Between the hand and the lower link of a wrist orthosis sits a second link, which has to carry 270 N along its length when the wearer leans on the device, and 2 N m of sideways bending. With the hand pivot as datum, the other pivot is 46 mm away. Both pins are 2.95 mm, and at each end the link runs inside a fork with 24.5 mm between its bush flanges. A 3 mm thick coupler, 9 mm wide near its hub, turns on the far pin in mid-width; at full wrist flexion it stands square to the link, out on the fingertip side. Sweat and wiping are normal, and 30 are needed each year.

A flat bar in mid-width would be in the coupler's way and weak sideways, so the link is a channel with a wall next to each cheek of its forks. Folded 23.9 mm wide, it leaves 0.3 mm of play at each bush flange.

5052-H32 sheet of 1.5 mm is enough. The 270 N is shared by two walls, and presses on the pins with 270 / (2 × 2.95 × 1.5) = 31 MPa. The flanges are 10 mm high.

The web lies on the fingertip side, where the coupler comes through. A round-ended notch, 10 mm wide, therefore runs 12 mm back from the far pivot. The rest of the web stays whole to resist sideways bending.

The blank is laser-cut and folded, and only then are the 3 mm pivot holes reamed in line, so that folding errors don't tilt the pins.

The model, in FreeCAD:

```python
"""Front channel."""

import math
import FreeCAD as App
import Part
from FreeCAD import Vector

SHEET, BEND_R = 1.5, 1.5
FRONT_L = 46
FLANGE, OUTER_W, END_PLAY = 10, 29, 0.3
BUSH_T = 0.75
INNER_W = OUTER_W - 2 * (SHEET + BUSH_T + END_PLAY)
FRONT_END = 3.5
NOTCH_W = 10
NOTCH_DEPTH = 12
PIN_HOLE = 3


def u_section(width, floor, height, thickness=SHEET, radius=BEND_R):
    """A channel's section in y and z: the outside of its web at floor, its flanges reaching to height."""
    edges = []
    # along the outside to +y, then back along the inside
    for inset, side in ((0, 1), (thickness, -1)):
        y, z = side * (width / 2 - inset), floor + inset
        r = radius + thickness - inset
        k = r * (1 - math.sqrt(0.5))
        next_y = side * (width / 2 - thickness + inset)
        edges += [
            Part.LineSegment(Vector(0, -y, height), Vector(0, -y, z + r)).toShape(),
            Part.Arc(Vector(0, -y, z + r), Vector(0, -y + side * k, z + k), Vector(0, -y + side * r, z)).toShape(),
            Part.LineSegment(Vector(0, -y + side * r, z), Vector(0, y - side * r, z)).toShape(),
            Part.Arc(Vector(0, y - side * r, z), Vector(0, y - side * k, z + k), Vector(0, y, z + r)).toShape(),
            Part.LineSegment(Vector(0, y, z + r), Vector(0, y, height)).toShape(),
            Part.LineSegment(Vector(0, y, height), Vector(0, next_y, height)).toShape(),
        ]
    return Part.Face(Part.Wire(edges))


def pin_holes(d, *points):
    return [Part.makeCylinder(d / 2, 2 * OUTER_W, Vector(*point) - Vector(0, OUTER_W, 0), Vector(0, 1, 0))
            for point in points]


section = u_section(INNER_W, -FLANGE / 2, FLANGE / 2)
section.translate(Vector(-FRONT_END, 0, 0))
channel = section.extrude(Vector(FRONT_L + 2 * FRONT_END, 0, 0))

# the upper corners of the flanges
corners = [e for e in channel.Edges
           if abs(e.CenterOfMass.z - FLANGE / 2) < 1e-6 and e.Length < 2 * SHEET]
channel = channel.makeFillet(FRONT_END, corners)

# room for the coupler
notch_x = FRONT_L - NOTCH_DEPTH + NOTCH_W / 2
notch = Part.makeBox(NOTCH_DEPTH, NOTCH_W, FLANGE, Vector(notch_x, -NOTCH_W / 2, -FLANGE))
notch = notch.fuse(Part.makeCylinder(NOTCH_W / 2, FLANGE, Vector(notch_x, 0, -FLANGE))).removeSplitter()
channel = channel.cut(notch)

for hole in pin_holes(PIN_HOLE, (0, 0, 0), (FRONT_L, 0, 0)):
    channel = channel.cut(hole)

result = channel
Part.show(result)
```
